During a run at up to 300 V and 30 mA, an agarose gel of 79 x 56 mm on 0.2 mm polyester film must be held at 20 °C, and afterwards fixed at 65 °C. Design the plate that carries the film and joins it thermally to a 48 W Peltier module of 40 x 40 mm, centred below: measured from the deck, the module's top is at 1 mm and the film's underside at 20 mm. The plate passes through an opening of 79.6 x 57.6 mm, corner radius 5.3 mm, in a plastic bed, with a seal pressed round its top, and must also house a temperature probe and a thermal fuse, each 4 mm thick and 18 mm long, with their leads going down through 9 mm holes in the deck, 35 mm either side of the module's middle along the gel. The module lies on a heat sink; two M3 x 16 screws come up through its 5 mm base, 24 mm either side of the middle across the gel. Acetic acid and bleach may drip on it; build rate is 150 a year.

Heat has to spread from a 40 mm module to the whole gel, so the plate is solid aluminium. The gel gives off 300 V x 0.03 A = 9 W. Even if that all passed through the module's area alone, 19 mm of this alloy would cost 9 x 0.019 / (167 x 0.0016) = 0.6 K.

The neighbours set the height of 19 mm. At 79 x 57 mm the plate covers the gel and keeps 0.3 mm of play in the bed. It weighs 0.23 kg, so heating it by 45 K takes 0.23 x 900 x 45 = 9.3 kJ, or a little over 3 minutes at 48 W.

Probe and fuse go into 4.1 mm holes from below, 35 mm either side of the middle and so beside the module. Two M3 threads, 48 mm apart, clamp the plate down on the module.

It is milled for flat faces, then hard anodised, which insulates it under the film. That finish alone does not withstand bleach, whose alkali dissolves the oxide and lets the metal pit. So a coat of two-pack epoxy, 0.05 mm thick and cured without baking, covers the anodised top and sides; it costs 9 x 0.00005 / (0.2 x 0.0045) = 0.5 K. The underside stays uncoated for the module. The model's sizes are those over oxide and epoxy: the plate is milled smaller to suit, and so keeps its height and its play in the bed.

The model, in OpenSCAD:

```openscad
// Cold plate. z = 0 is its underside, 1 mm above the deck; x runs along the gel.
// Sizes are over the finish: hard anodised, then 0.05 mm of epoxy on top and sides.

$fn = 96;

PLATE = 3;
GEL_X = [16, 95];
GEL_Z = 20;
COLD_L = GEL_X[1] - GEL_X[0];
COLD_W = 57;
PELTIER_T = 4;
COLD_H = GEL_Z + PLATE - PELTIER_T;
SENSOR_X = 35;
SENSOR_D = 4;
SENSOR_L = 18;
SINK_BASE = 5;
SIDES = [-1, 1];
eps = 0.01;

module centred(length, width, r) {
    offset(r) square([length - 2 * r, width - 2 * r], center = true);
}

module cold_outline() {
    centred(COLD_L, COLD_W, 5);
}

difference() {
    linear_extrude(COLD_H) cold_outline();

    for (s = SIDES) {
        translate([s * SENSOR_X, 0, -eps])
            cylinder(d = SENSOR_D + 0.1, h = SENSOR_L - 5 + eps);
        translate([0, s * 24, -SINK_BASE])
            cylinder(d = 3, h = SINK_BASE + 11);
    }
}
```
